An 8 g camera board, 56 x 24 mm, must look forward from the top of a robot's head with its middle 17 mm above a flat plate; the mount's foot must stay inside that plate's outline. In mm from the centreline and the board's rear face, M3 screws into the head come at ±32, 9 behind, and M2.5 screws at ±35, level with that face; the board has screw holes ±18.5 and ±24.5 across, 9 above its middle, and a cable socket 17 wide and 2.4 deep behind it, centred 2 above the board's middle. The 11.5 mm flat cable must be clamped close behind the socket and sent upward, under a bar with two 2.2 mm tapping screws 18 apart; use is indoors, 200 a year.

The mount has to hold an upright board, clamp a cable at a slant and stand on four screws. I sinter it in PA12, which makes that shape in one piece without a tool for 200 a year.

A 3 mm foot, 78 mm wide, takes the four head screws. Two towers, 13 x 10 mm and 30 mm high, stand behind the board's ends and leave the middle free for the socket.

The towers are hollow behind the board, with 1.5 mm walls, up to 22 mm. Above that they are solid, because the board's screws enter at 26 mm. The pilot holes are 1.7 mm, for 2.2 mm tapping screws.

A saddle bridges the towers behind the socket and takes the clamp screws. It is tilted by 20 degrees, to start the cable upward into its arch. A 1.5 mm wall under it joins the towers and stiffens them.

The part in build123d (millimetres):

```python
"""Camera mount. Two towers and a wall on a foot; the camera lies against their front, y = 0."""

from math import asin, atan2, cos, degrees, dist, radians, sin
from build123d import *

M25_CLEAR = 2.9
M3_CLEAR = 3.4
TAPPING_PILOT = 1.7
SADDLE = (31, 6, 6.5)
CLAMP_SCREWS = [(9, 0), (-9, 0)]
JAW_X = 43
JAW_Y = -25
HEAD_SIDE = [(0, -84, -56), (JAW_X + 1, JAW_Y + 3, 17), (38, -15, 24), (22, -18, 37)]  # half the head plate's outline, round circles (x, y, radius); a negative radius is a hollow
HEAD_POSTS, MOUNT_SCREWS = [(32, 9), (-32, 9)], [(35, 0), (-35, 0)]
MOUNT_FOOT, MOUNT_T, MOUNT_Y, MOUNT_H = (78, 18), 3, 4.5, 30
TOWER_X, TOWER, MOUNT_WALL = 21.5, (13, 10), 1.5
CAMERA_Z = 17
CAMERA_SOCKET = 2  # the flat cable leaves so far above the camera's middle
BRIDGE = Pos(0, 8, CAMERA_Z + CAMERA_SOCKET + 1) * Rot(20, 0, 0)  # a saddle between the towers sends it up into its arch
CAMERA_SCREWS = [(side * x, 9) for side in (1, -1) for x in (18.5, 24.5)]


def polar(r, angle, about=(0, 0)):
    return about[0] + r * cos(radians(angle)), about[1] + r * sin(radians(angle))


def other_side(circles):
    return [(-x, y, r) for x, y, r in reversed(circles) if x]


def wrapped(circles):
    """The face inside arcs of these circles and their common tangents."""
    runs = []
    for a, b in zip(circles, circles[1:] + circles[:1]):
        heading = atan2(b[1] - a[1], b[0] - a[0]) - asin((b[2] - a[2]) / dist(a[:2], b[:2]))
        runs.append((*[Vector(polar(c[2], degrees(heading) - 90, c)) for c in (a, b)], heading))
    edges = []
    for (start, end, heading), following in zip(runs, runs[1:] + runs[:1]):
        edges += [Edge.make_line(start, end), Edge.make_tangent_arc(end, (cos(heading), sin(heading), 0), following[0])]
    return Face(Wire(edges))


def holes(points, d):
    with Locations(*[p[:2] for p in points]):
        Circle(d / 2, mode=Mode.SUBTRACT)


def block(size, at, mode=Mode.ADD):
    """A box that stands on at."""
    with Locations(at):
        Box(*size, align=(Align.CENTER, Align.CENTER, Align.MIN), mode=mode)


def make_cable_saddle():
    """Its top lies on z = 0."""
    with BuildPart() as saddle:
        with BuildSketch():
            RectangleRounded(*SADDLE[:2], 1)
            holes(CLAMP_SCREWS, TAPPING_PILOT)
        extrude(amount=-SADDLE[2])
    return saddle.part


with BuildPart() as mount:
    with BuildSketch():
        with Locations((0, MOUNT_Y)):
            RectangleRounded(*MOUNT_FOOT, 4)
        add(wrapped(HEAD_SIDE + other_side(HEAD_SIDE)), mode=Mode.INTERSECT)
        holes(HEAD_POSTS, M3_CLEAR)
        holes(MOUNT_SCREWS, M25_CLEAR)
    extrude(amount=MOUNT_T)
    with BuildSketch():
        with Locations(*[(side * TOWER_X, TOWER[1] / 2) for side in (1, -1)]):
            RectangleRounded(*TOWER, 1)
    extrude(amount=MOUNT_H)
    fillet(mount.edges().group_by(Axis.Z)[-1], 0.8)
    block((2 * TOWER_X, MOUNT_WALL, CAMERA_Z), (0, TOWER[1] - MOUNT_WALL, 0))
    with Locations(BRIDGE):
        add(make_cable_saddle())
        with Locations(*CLAMP_SCREWS):
            Hole(TAPPING_PILOT / 2, SADDLE[2] + 3)
    for side in (1, -1):  # the towers are hollow behind the camera
        block((TOWER[0] - 2 * MOUNT_WALL, 2 * (TOWER[1] - MOUNT_WALL), MOUNT_H - 11), (side * TOWER_X, 0, MOUNT_T), Mode.SUBTRACT)
    with BuildSketch(Plane.XZ):
        with Locations(*[(x, CAMERA_Z + z) for x, z in CAMERA_SCREWS]):
            Circle(TAPPING_PILOT / 2)
    extrude(amount=-TOWER[1], mode=Mode.SUBTRACT)

result = mount.part
```
